The blade motor of a robotic mower sits in a closed plastic cup, 71 mm across at its floor, and gives off about 20 W of heat. Only its lower face shows, flush with the cup's floor, right above the spinning blade. A part is needed that leads this heat into the air. Datum: that face and the motor's axis.

- The bare metal face is 34 mm across, with a 12 mm shaft in its middle.
- On a 45 mm circle are three screw heads, 7.6 mm across, at 0, 120 and 240 degrees. Three free M4 threads lie halfway between them.
- The cup's floor has a small moulding mark 22 mm from the axis, at 90 degrees.
- The blade's hub turns 5 mm below the face. It is 22 mm across at its top and widens to 44 mm at 15 mm below the face. The blade, 250 mm across, runs 22 mm below it.
- Wet grass hits the part all season, and staff scrape it clean.

1,500 a year.

Fins would clog with wet grass and could not be scraped, so this is a flat plate. The blade's draught does the rest.

It is cut by laser from 5052 aluminium, which conducts well and resists the wet. At 3 mm it leaves 2 mm above the turning hub. With a diameter of 130 mm it reaches far beyond the cup and has air on both sides there, about 0.023 m2 in all. If the draught carries away 50 W/m2K, which is an assumption, 20 W raises it by about 18 K on average, and by about 24 K in the middle, where the motor sits, as the heat must spread outward through 3 mm of metal. This has to be tested.

The disc must lie flat on the motor's face, with thermal paste between. Three 9 mm holes therefore clear the screw heads, and a 6 mm hole clears the moulding mark. A 14 mm hole passes the shaft and leaves about 750 mm2 of contact. Three 4.5 mm holes take screws into the free threads, so it comes off without loosening the motor. Their heads, 7.6 mm across, stand beside the hub's top, 7.7 mm clear of it.

The model, in build123d:

```python
"""Cooling disc. It clears the heads of the three screws that hold the motor in the cup.
Origin on the motor's axis, on the disc's underside; Z points up, and the top, at Z = 3, lies on the motor's face."""

import math
from build123d import *

M4_HOLE = 4.5
CUP_SPRUE = (0, 22)
CUTTER_PCD = 45
COOLER_D, COOLER_T = 130, 3  # lies on the motor's pilot, with thermal paste, in the blade's draught


def polar(radius, degrees):
    return radius * math.cos(math.radians(degrees)), radius * math.sin(math.radians(degrees))


def circle_of(diameter, count, start=0):
    return [polar(diameter / 2, start + k * 360 / count) for k in range(count)]


with BuildPart() as disc:
    with BuildSketch():
        Circle(COOLER_D / 2)
        for places, d in (([(0, 0)], 14), (circle_of(CUTTER_PCD, 3), 9), (circle_of(CUTTER_PCD, 3, 60), M4_HOLE), ([CUP_SPRUE], 6)):
            with Locations(*places):
                Circle(d / 2, mode=Mode.SUBTRACT)
    extrude(amount=COOLER_T)

result = disc.part
```
